When a drummer lifts the foot from the hi-hat, a spring throws the pull rod upward and something has to stop it without a click. The rod is 6 mm thick. A 16 mm steel collar is pinned to it below the pedal frame, and the frame's flat underside has a 6.3 mm hole for the rod. The stop goes between collar and frame, loose on the rod. At rest it stays squeezed with up to 40 N, and it is struck several times a second in play. The collar is pinned so that 5 mm of height is left for it at rest. We need 10,000 a year.

Felt stops the rod quietly, and a plain washer is all the shape it needs, so it is cut from sheet on a steel-rule die.

The outside is 16 mm, the same as the collar, so the whole collar bears on it and nothing hangs over to fray. The hole is 6.5 mm, which leaves 0.25 mm round the rod and lets the washer settle flat. That gives 168 mm² of felt, and 40 N squeezes it with only 0.24 MPa.

Five millimetres of thickness fills the gap at rest and gives the felt some depth to yield in. The web between hole and edge is 4.75 mm wide, about as much as the thickness, so the die cuts it cleanly.

The model, in CadQuery:

```python
"""Hat bumper."""

import cadquery as cq

BUMPER = (16, 5, 6.5)

result = cq.Workplane("XY").circle(BUMPER[0] / 2).circle(BUMPER[2] / 2).extrude(BUMPER[1])
```
